Background: a glider rises by pumping mineral oil out of its hull into two soft bladders in the flooded tail, and sinks when the oil returns.

What one bladder has to do:
- take 500 mL when full, and empty flat under light suction, once per dive for hundreds of dives;
- live between oil inside and sea water outside, at up to 101 bar on both sides, so with almost no difference across its wall;
- fit a stem with an 11 mm barb that reaches 23 mm past its hexagon, held by a 14 mm ear clamp;
- share the tail with its twin: the two stems are 33 mm apart in height;
- stay inside a space that narrows from 176 mm wide at the stem to 115 mm at 170 mm behind it, with rounded far corners.

We need 60 a year.

The 33 mm between stems sets a flat bag: 32 mm thick when full, 148 mm long, 158 mm across at its widest and narrower toward the far end. With 2 mm walls that holds 500 mL.

Nitrile rubber suits oil inside and sea water outside. Since both sides see the same pressure, the wall only has to flex and resist chafing.

A bag glued from two sheets would have a seam that bends on every dive. So each one is pressed and vulcanised in one piece, neck included, round a salt core that is washed out through the neck. Sixty a year justify one small mould. The neck is 10 mm inside and 14 mm outside, so it stretches over the 11 mm barb and suits the clamp, and is 16 mm long. Large radii, 30 mm at the corners and 13.5 mm along the rims, avoid sharp folds as the bag empties.

The part in build123d (millimetres):

```python
"""Bladder."""

from build123d import *

BAG_L, BAG_W, BAG_END_W, BAG_H, BAG_CORNER, BAG_WALL, BAG_NECK_L, BAG_NECK_R = 148, 172, 110, 16, 30, 2, 16, 5  # a bladder as moulded, without a seam, full with 500 mL


def bag_outline(inset):
    edge = [(BAG_NECK_L, BAG_W / 2), (BAG_NECK_L + BAG_L, BAG_END_W / 2)]
    with BuildSketch() as outline:
        Polygon(*[(x, -y) for x, y in edge], *reversed(edge), align=None)
        fillet(outline.vertices(), BAG_CORNER)
        if inset:
            offset(amount=-inset)
    return outline.sketch


def pillow(inset, beyond=0):
    """A bladder's outside (inset 0) or its room (inset by the wall), with its neck, which may run on beyond its mouth."""
    with BuildPart() as bag:
        extrude(bag_outline(inset), BAG_H - inset, both=True)
        fillet([edge for k in (0, -1) for edge in bag.edges().group_by(Axis.Z)[k]], BAG_H - 2.5 - inset)
        with BuildSketch(Plane.YZ.offset(-beyond)):
            Circle(BAG_NECK_R + BAG_WALL - inset)
        extrude(amount=beyond + BAG_NECK_L + BAG_H)
    return bag.part


with BuildPart() as bladder:
    add(pillow(0))
    add(pillow(BAG_WALL), mode=Mode.SUBTRACT)

result = bladder.part
```
